This vertical screw tensions a bandsaw's band: it hangs from a yoke, is turned by a handwheel at its lower end and draws up a bronze nut, M16 x 2 and 22 mm high, under a spring, with up to 7 kN. Heights count from the top of the yoke's floor, which is 12 mm thick and bored 15.05 mm; on it lie a thrust bearing with a 15 mm bore, 9 mm high, and a collar 15 mm high, tapped M12. The nut works between -167 and -88 mm, the narrowest passage on the way down is 17 mm wide, and the handwheel, with a 14 mm bore, a 28 mm hub and a set screw 11 mm below its upper face, seats at -346 mm; the setting must hold without a lock, and 500 are needed a year.

The screw carries the whole pull in tension, so the smallest section decides. That is the 9.4 mm neck under the M12 thread: 7,000 N / 69 mm² = 101 MPa, which C45 bears easily.

With 2 mm of pitch on a mean diameter of 14.7 mm the thread climbs at 2.5°, too little to unwind under load. It runs from -179 mm, 12 mm below the nut's lowest place, up to the journal.

The journal is 14.98 mm thick, for yoke and bearing. The shoulder under it leaves 0.2 mm to the yoke, so the screw can turn but hardly lift. Below the thread the bar stays at 16 mm and passes the 17 mm bore. The 28 mm end seat has a flat, 1 mm deep, for the handwheel's set screw.

It is turned from bright bar, 399 mm long, and blackened.

One point is still open: the nut must go on over the journal, but its core is only 13.8 mm. Journal and bearing must become smaller, or the nut be split, before release.

The model, in OpenSCAD:

```openscad
// Tension screw, upright along z; z = 0 lies 59 mm below the top of the yoke's floor.

$fn = 96;

UPPER_Z = 1795;
SCREW_D = 16;
YOKE_Z = [47, 152];
THRUST_Z = 59;
THRUST = [15, 28, 9];  // 51102
TENSION_WHEEL_Z = 1508;
SCREW_THREAD = [-120, YOKE_Z[0] - 0.2];
COLLAR_Z = THRUST_Z + THRUST[2];
COLLAR = [12, 24, 15];  // the collar's thread, flats and height
TENSION_WHEEL = [200, 52, 14, 39, 20];  // diameter, hub, bore, dish, rim
TENSION_FLAT = TENSION_WHEEL[2] / 2 - 1;  // for the set screws, from the shaft's axis

seat = TENSION_WHEEL_Z - UPPER_Z;
thread = COLLAR[0];
high = COLLAR[2];
eps = 0.01;

// A shaft from z = start in steps of [diameter, end], chamfered at both ends.
module stepped(start, steps, lead = 0.5) {
    n = len(steps) - 1;
    first = steps[0][0] / 2;
    last = steps[n][0] / 2;
    end = steps[n][1];
    rotate_extrude()
        polygon([
            [0, start],
            [first - lead, start],
            [first, start + lead],
            for (i = [0 : n - 1]) each [
                [steps[i][0] / 2, steps[i][1]],
                [steps[i + 1][0] / 2, steps[i][1]]
            ],
            [last, end - lead],
            [last - lead, end],
            [0, end]
        ]);
}

module screw() {
    difference() {
        stepped(seat - 28, [
            [13.96, seat],
            [SCREW_D, SCREW_THREAD[1]],
            [THRUST[0] - 0.02, COLLAR_Z],
            [thread - 2.6, COLLAR_Z + 3],
            [thread, COLLAR_Z + high + 1]
        ], lead = 1);
        translate([TENSION_FLAT, -SCREW_D / 2, seat - 28 - eps])
            cube([SCREW_D / 2 - TENSION_FLAT, SCREW_D, 26 + eps]);
    }
}

screw();
```
